- Closes the back of a robot arm's cast base and carries its connections.
- Datum: middle of the opening's lower edge, seen from inside; x sideways, z up.
- Seat: a recess 155 mm wide and 102.5 mm high, upper corners of radius 7. M3 threads at (±72, 22) and (±72, 94). The opening within it is 96 mm high, 128 mm wide at the top and 132 mm at the bottom.
- A circuit board behind it needs these openings, centre then size: Ethernet (-42, 14.5) and (-22, 14.5), 17 x 14.5; USB (-3, 11.5), 15 x 8; plugs (20, 13.2), 17 x 13, and (46, 13.2), 22 x 13.
- Also to be placed above them: an air union with M10 thread and a nut inside, 13 mm across flats, a power socket with M16 thread, a snap-in switch with a 19 x 12.7 body, and a 25-pole D-sub mounted from behind. The D-sub needs a 42.7 x 11.6 cut-out and screws 47 mm apart.
- Plugs are pushed and pulled by hand. Dry room.
- 400 needed yearly.

The panel is flat and full of cut-outs, so it is laser work: aluminium 5052-H32, 1.9 mm thick, tumbled and powder coated.

It measures 154 x 101.5 mm with 7 mm corners, which leaves 0.5 mm to the recess at each side and at the top. Four 3.4 mm holes take the M3 screws.

The board fixes the lower row, where the narrowest webs are 3 mm. I place the other parts above it: D-sub at (-30, 70), switch at (14, 76), power socket at (42, 76) and air union at (-50, 88). The round holes are 10.2 and 16.2 mm and the switch opening is 19.2 x 12.9 mm, all 0.2 mm over their parts.

The air union's nut sets its height. The nut is 15 mm across corners, so with the hole 1 mm higher, at 89, a corner that points up would reach 96.5 mm and strike the housing 0.5 mm above the opening's upper edge. At 88 the nut is 0.5 mm free however it is turned.

The D-sub's screw holes would stand only 0.45 mm from its cut-out. A web that thin would burn away, so a 3.4 mm slot joins both holes to the cut-out.

CAD program (CadQuery, mm):

```python
"""Rear panel, lying on its outer face: y here is the brief's z, and z points into the base."""

import cadquery as cq


def four(x, y, centre=(0, 0)):
    return [(centre[0] + i * x, centre[1] + j * y) for i in (-1, 1) for j in (-1, 1)]


CLEAR = {3: 3.4, 4: 4.5, 5: 5.5}
PANEL_W = 154
PANEL_H = 102
PANEL_T = 1.9
PANEL_SCREWS = four(72, 36, (0, 58))
PANEL_PARTS = {"air": (-50, 88), "io": (-30, 70), "power": (42, 76), "switch": (14, 76)}  # the air union's nut stays 0.5 under the opening's upper edge
SUB_D_CUT = (42.7, 11.6)
JACKS = 2 * 23.5
BOARD_PORTS = [(-42, 14.5, 17, 14.5), (-22, 14.5, 17, 14.5), (-3, 11.5, 15, 8), (20, 13.2, 17, 13), (46, 13.2, 22, 13)]  # Ethernet twice, USB, plugs MC 1,5 of pitch 3.5 (generator) and 5.08 (stop)


part = (
    cq.Workplane("XY")
    .moveTo(0, PANEL_H / 2 + 0.25)
    .rect(PANEL_W, PANEL_H - 0.5)
    .extrude(PANEL_T)
    .edges("|Z")
    .fillet(7)
)
part = part.pushPoints(PANEL_SCREWS).circle(CLEAR[3] / 2).cutBlind(PANEL_T)
for name, diameter in (("air", 10.2), ("power", 16.2)):
    part = part.pushPoints([PANEL_PARTS[name]]).circle(diameter / 2).cutBlind(PANEL_T)
for x, z, width, height in [*BOARD_PORTS, (*PANEL_PARTS["switch"], 19.2, 12.9), (*PANEL_PARTS["io"], *SUB_D_CUT)]:
    part = part.pushPoints([(x, z)]).rect(width, height).cutBlind(PANEL_T)
part = part.pushPoints([PANEL_PARTS["io"]]).slot2D(JACKS + CLEAR[3], CLEAR[3]).cutBlind(PANEL_T)

result = part
```
